Turned clockwise by a hand wheel with 4.3 N·m, this screw closes a band saw's vise with 2500 N and must hold when the hand lets go. Measured inward from the bed's thrust face, a bearing of 12 x 26 x 9 mm lies first, then a Tr16x4 nut with 28 mm of thread, whose middle travels from 26 to 194 mm, and the fixed jaw closes the space at 223 mm. Outward, the journal passes a 12 mm bore 19 mm long, and a spring washer presses on the wheel's hub, which reaches from 22 to 49 mm and has an M6 set screw at 31 mm; grease and dry chips surround it, and 2,000 are made a year.

Clamping pushes the screw back toward the wheel, so a 16 mm collar bears on the thrust bearing and passes the 2500 N to the bed. The thread is left-hand: with a screw that stays in place, only that sends the nut away from a wheel turned clockwise. A lead of 4 mm on a 14 mm pitch diameter rises at 5.2°, which locks itself.

It is turned from 16 mm bright C45 bar, so the thread's outside needs no cutting. Between thread and collar a neck of 11.2 mm, just under the thread's root, lets the threading tool run out. This is the weakest section, with 2500 / 98.5 = 25 MPa of compression and about 16 MPa of shear.

The thread ends 2 mm short of the fixed jaw. The 11.95 mm journal carries the hub over its full length. A flat there keeps the wheel from slipping; it is 12 mm long, so the hub can be set against its spring washer.

The part in build123d (millimetres):

```python
"""Lead screw. z points to the hand wheel, and the bed's thrust face lies at z = -17."""

from math import radians, tan
from build123d import *

CUT = Mode.SUBTRACT
JAW_X = 240
SCREW_D = 16
SCREW_LEAD = 4
JOURNAL_D = 12
SCREW_ROOT, SCREW_RELIEF, SCREW_NECK = 11.5, (-36, -29), 11.2
TRAPEZOID = (SCREW_LEAD, SCREW_D - SCREW_LEAD / 2, 15, 0.05)  # lead, pitch diameter, flank angle and play a flank
THRUST_X = 17
HUB_X = -5
HUB_L = 27
HUB_SCREW_Z = 9
THRUST_B = 9
SCREW_FLAT, SCREW_FLAT_L = JOURNAL_D / 2 - 1, 12


def outline(*corners):
    """A sketch through corners (x, y) or (x, y, radius)."""
    area = sum(a[0] * b[1] - b[0] * a[1] for a, b in zip(corners, corners[1:] + corners[:1]))
    with BuildSketch(mode=Mode.PRIVATE) as sketch:
        Polygon(*[c[:2] for c in corners[:: 1 if area > 0 else -1]], align=None)
        for corner in corners:
            if len(corner) == 3 and corner[2]:
                fillet(sketch.vertices().sort_by_distance((*corner[:2], 0))[0], corner[2])
    return sketch.sketch


def symmetric(*half):
    """An outline that is mirrored in the x axis."""
    return outline(*half, *[(x, -y, *r) for x, y, *r in half[::-1]])


def block(xs, ys, zs, mode=Mode.ADD, on=Location()):
    with Locations(on * Pos(min(xs), min(ys), min(zs))):
        Box(*(abs(b - a) for a, b in (xs, ys, zs)), align=Align.MIN, mode=mode)


def turned(*corners, mode=Mode.ADD):
    """Revolves corners (r, z) or (r, z, radius) about z."""
    revolve(Plane.XZ * outline(*corners), Axis.Z, mode=mode)


def stepped(start, *steps, lead=0.5):
    """A shaft along z of steps (diameter, end), chamfered at both ends."""
    corners, z = [], start
    for d, end in steps:
        corners, z = corners + [(d / 2, z), (d / 2, end)], end
    first, last = corners[0][0], corners[-1][0]
    turned((0, start), (first - lead, start), (first, start + lead), *corners[1:-1], (last, z - lead), (last - lead, z), (0, z))


def groove_width(d, lead, pitch_d, flank, play):
    """A thread's groove is this wide at its root diameter d."""
    return lead / 2 + 2 * play - abs(d - pitch_d) * tan(radians(flank))


def helical_groove(root, mouth, lead, pitch_d, flank, play, left=False):
    """One turn of a thread's groove between two diameters; it begins on the x axis."""
    narrow = groove_width(root, lead, pitch_d, flank, play) / 2
    wide = narrow + abs(mouth - root) / 2 * tan(radians(flank))
    with BuildPart(mode=Mode.PRIVATE) as groove:
        with BuildLine():
            Helix(lead, lead, pitch_d / 2, lefthand=left)
        sweep(Plane.XZ * symmetric((root / 2, narrow), (mouth / 2, wide)), is_frenet=True)
    return groove.part


def lead_screw_blank():
    with BuildPart() as blank:
        stepped(2 - JAW_X, (SCREW_D, SCREW_RELIEF[0]), (SCREW_NECK, SCREW_RELIEF[1]), (SCREW_D, -THRUST_X - THRUST_B), (JOURNAL_D - 0.05, HUB_L - HUB_X), lead=1)
    return blank.part


groove = helical_groove(SCREW_ROOT, SCREW_D + 1, *TRAPEZOID, left=True)
flat = HUB_SCREW_Z - HUB_X
with BuildPart() as screw:
    add(lead_screw_blank())
    add([Pos(0, 0, z) * groove for z in range(-JAW_X - SCREW_LEAD, SCREW_RELIEF[0] + SCREW_LEAD, SCREW_LEAD)], mode=CUT)
    block((SCREW_FLAT, JOURNAL_D), (-6, 6), (flat - SCREW_FLAT_L / 2, flat + SCREW_FLAT_L / 2), CUT)

result = screw.part
```
